- Leads cables and a vacuum hose through the middle of a robot joint. Datum: the joint's output face, z toward the motor.
- Held at its front end in the reducer's output, from z = -3 mm, and turns slowly with it. The output's bore is made to suit.
- Around it, from z = 32 to 125.5 mm, a motor shaft with a 23 mm bore spins at up to 2,400 rpm. They must not touch.
- Its rear end carries a magnetic encoder ring and stops 1.3 mm short of a circuit board at z = 131.5 mm.
- Inside: cores of 3.5, 3.5 and 2.5 mm and a 4 mm hose. They twist and rub at both mouths. A power plug must pass before the hose goes in.
- Two in each robot, 2,000 a year.

Every tenth of wall is taken from the plug's way through, so the duct is thin tube: 22 mm outside, 21 mm inside. That leaves 0.5 mm all round to the spinning shaft.

With a 0.5 mm wall it has to be metal to stay stiff, as it stands free for 99 mm behind the output. A push of 10 N at its rear end bends steel by 0.01 mm and aluminium by 0.02 mm, but a plastic by over 0.6 mm, which is more than the gap. Steel is chosen because it resists dents and the rubbing of the cores better than aluminium. Stainless 304 needs no coating in the bore. Drawing makes it slightly magnetic, but the encoder ring's fine poles are centred 13 mm out from the tube, too far for it to disturb their field.

The tube is bought drawn and cut to 133.2 mm, from z = -3 to 130.2. There is nothing to machine on the outside, as output and ring are bonded on.

The mouths matter most, because the cores turn against them through the joint's whole life. Each is opened by 0.25 mm a side over 0.8 mm and polished, so that no cut edge meets the insulation.

The part in build123d (millimetres):

```python
"""Large cable duct. Turns with the output, and keeps the harness off the rotor shaft; its mouths are eased and polished. A plug passes it, before the hose goes in. Here z = 0 is its front end, which lies at z = -3 mm in the joint."""

from typing import NamedTuple
from build123d import *

def turned(outline, mode=Mode.ADD, at=Location()):
    """Revolves (radius, z) corners about the z of `at`."""
    with BuildSketch(Plane(at * Plane.XZ.location)) as section:
        Polygon(*outline, align=None)
    revolve(section.sketch, Axis(at), mode=mode)


BRAKE_PLATE_T = 1.5
PILOT_L = 3


class Barrel(NamedTuple):
    """The outside of a joint, and the tube end that meets it."""
    seam_d: float
    middle_d: float
    end_d: float
    branch_z: float
    cap_z: float
    length: float
    wall: float
    tube_d: float
    tube_from: float
    cuff_from: float
    cuff_to: float
    tube_screws: int


class Gearing(NamedTuple):
    """A strain wave unit with its crossed roller bearing"""
    size: int
    ratio: int
    output_d: float
    pilot_d: float
    output_pcd: float
    output_m: int
    dowel_d: float
    wall: float  # of the link that is screwed to the output
    body_d: float
    flange_d: float
    flange_z: float  # its back, which seats in the housing
    pcd: float
    case_m: int
    case_screws: int
    ring_t: float  # of the housing, behind the flange
    face_z: float  # where the motor seats


class Motor(NamedTuple):
    """A frameless motor with its shaft, brake and board"""
    stator_d: float
    stack: float
    rotor_d: float
    sleeve_d: float
    sleeve_l: float
    shield_t: float
    bearing: str
    tie_m: int
    tie_l: float
    duct_d: float
    brake_d: float
    post_pcd: float
    post_l: float
    lead_d: float  # of the three phases together


class Loom(NamedTuple):
    """Loose cores, which twist in a duct as a jacketed cable can't, and the side-entry plug that they end in"""
    cores: tuple  # supply, return and data pair: diameter, and how far outward of the plug's middle each goes in
    pitch: float
    pins_y: float
    rear_y: float  # of the mated plug
    height: float  # above the board


class Driver(NamedTuple):
    """A driver board. Its two bus plugs lie on top, at plus and minus `plug_x`, with their mouths toward +y"""
    name: str
    d: float
    plug_x: float
    drop_y: float  # where the cores to the branch go down past the board
    motor_r: float  # of the motor's plug, under the board
    track_r: float  # of the output encoder: between the two tracks of its ring
    duct_loom: Loom
    link_loom: Loom


class Size(NamedTuple):
    name: str
    barrel: Barrel
    gear: Gearing
    motor: Motor
    driver: Driver


HEAVY_LOOM = Loom(((3.5, 3.6), (3.5, -3.6), (2.5, -12)), 4, -10, 18.5, 4.3)  # 4 mm2 in an XT60 plug, the pair in a JST GH
LARGE = Size("Large", Barrel(159, 155, 144, 74, 144, 152, 5, 138, 82, 33, 102, 8),
             Gearing(40, 120, 96, 50, 70, 8, 6, 12, 127, 146, 16, 137, 5, 16, 16, 56),
             Motor(102, 26, 70, 118, 42, 5, "6806", 4, 60, 22, 80, 94, 22, 7.3),
             Driver("Arm driver board", 108, 40, 33, 47, 24.3, HEAVY_LOOM, HEAVY_LOOM))
DUCT_WALL = 0.5
DUCT_MOUTH = (0.25, 0.8)
OUTPUT_RING_GAP = 1.3


def rear_z(size):
    return size.gear.face_z + 2 * size.motor.shield_t + size.motor.sleeve_l


def board_z(size):
    return rear_z(size) + BRAKE_PLATE_T + size.motor.post_l


def duct_length(size):
    return board_z(size) - OUTPUT_RING_GAP + PILOT_L


def duct_outline(size):
    r, bore, length = size.motor.duct_d / 2, size.motor.duct_d / 2 - DUCT_WALL, duct_length(size)
    return [(bore + DUCT_MOUTH[0], length), (bore, length - DUCT_MOUTH[1]), (bore, DUCT_MOUTH[1]), (bore + DUCT_MOUTH[0], 0), (r, 0), (r, length)]


size = LARGE
outline = duct_outline(size)

with BuildPart() as piece:
    turned(outline)

result = piece.part
```
